Between two rear pods of a machine's body lies an open bay. This part closes its front and sides, lets cooling air in and carries a valve bank.

Datum: centre plane, top of the tray it stands on, and the rear face of the bay's front wall. The pods' inner edges are 306 mm each side. Their backs lie 128 mm behind the datum face between 32 and 245 mm high, and slope in to 90 mm at 2 mm above the tray and at the deck, 285 mm up. An oil cooler 560 mm wide and 255 mm high stands 52 mm ahead of the datum face, its fans drawing from the bay. The part is welded to the tray, and a cowl of 2 mm sheet, 564 mm wide inside, is welded to its front face and leads the air to the cooler.

The 11 kg valve bank takes two M8 screws 120 mm left, 167 and 247 mm high. It covers the upper left. Hoses and leads pass two 50 mm grommets: 60 mm right at 232 high, and 205 mm right at 217 high. Dust and rain get in. 60 a year.

Air area and a stiff seat for the valves are both asked of one thin wall. I fold it from 2 mm DC01 as a U, 608 mm outside, so the two side walls stiffen the back and close the bay in one piece with two bends. That leaves 2 mm to each pod's edge.

The slots are laser-cut before folding, so they need no press tool. Twelve are 250 x 14 mm and six 50 x 14 mm, together about 450 cm². They fill the width low down, then only the right side and a narrow column at the far left, because the valve bank covers the rest and its screws need whole sheet. Rows are 20 mm apart, which leaves 6 mm bars.

The side walls' rear edges follow the pods' slopes and stay about 2 mm inside them, except at the foot of the lower slope, where they come out flush. They don't touch there, as the walls stand 2 mm beside the pods' edges. The grommet holes lie above the slots on the right, where hoses come over from the valves.

The model, in CadQuery:

```python
"""Bay panel. The louvred front wall of the rear bay, with its two side walls.

x points to the right, y forward and z up, from the machine's origin: the tray's top is at z = 903, and the wall's rear face at y = 108.
"""

import cadquery as cq

CLEAR = {3: 3.4, 4: 4.5, 5: 5.5, 6: 6.6, 8: 9, 10: 11, 12: 13.5, 16: 17.5, 20: 22, 24: 26}
POST = (40, 40, 3)
LONGERON_Z = 820
TRAY_Z = LONGERON_Z + 2 * POST[1]
TRAY_T = 3
TRAY_TOP = TRAY_Z + TRAY_T
GROMMET_D = 50
SKIN = 2
BAY_X = 305
DECK_Z = 1188
POD_Z = (935, 1148)
POD_Y = -20
CHAMFER_Y = 18
BAY_Y = 110
LOUVRE_W = 14
LOUVRES = [(250, [(x, z) for x in (-150, 140) for z in range(935, 1000, 20)]), (250, [(140, z) for z in range(1015, 1080, 20)]), (50, [(-255, z) for z in range(1015, 1130, 20)])]
VALVE_AT = (-120, 1110)
VALVE_BOLTS = [(0, 40), (0, -40)]
BAY_GROMMET, RETURN_GROMMET = (60, 1135), (205, 1120)


def block(width, front, radius):
    """A block from the pod to the front, with its two front uprights rounded."""
    return (
        cq.Workplane("XY", origin=(0, POD_Y, TRAY_TOP))
        .box(width, front - POD_Y, top - TRAY_TOP, centered=(True, False, False))
        .edges("|Z and >Y")
        .fillet(radius)
    )


x, top = BAY_X - 2, DECK_Z - 1
wall = [(POD_Y + 2, POD_Z[0] + 2), (CHAMFER_Y + 2, TRAY_TOP), (BAY_Y + 5, TRAY_TOP), (BAY_Y + 5, top), (CHAMFER_Y + 2, top), (POD_Y + 2, POD_Z[1] - 2)]
back = cq.Plane(origin=(0, BAY_Y - SKIN, 0), xDir=(1, 0, 0), normal=(0, -1, 0))

panel = block(2 * x + SKIN, BAY_Y, 3 + SKIN).cut(block(2 * x - SKIN, BAY_Y - SKIN, 3))
panel = panel.intersect(cq.Workplane("YZ").polyline(wall).close().extrude(BAY_X, both=True))

for length, centres in LOUVRES:
    panel = panel.cut(cq.Workplane(back).pushPoints(centres).slot2D(length, LOUVRE_W).extrude(-SKIN))

bolts = [(VALVE_AT[0] + a, VALVE_AT[1] + b) for a, b in VALVE_BOLTS]
panel = panel.cut(cq.Workplane(back).pushPoints(bolts).circle(CLEAR[8] / 2).extrude(-SKIN))
panel = panel.cut(cq.Workplane(back).pushPoints([BAY_GROMMET, RETURN_GROMMET]).circle(GROMMET_D / 2).extrude(-SKIN))

result = panel
```
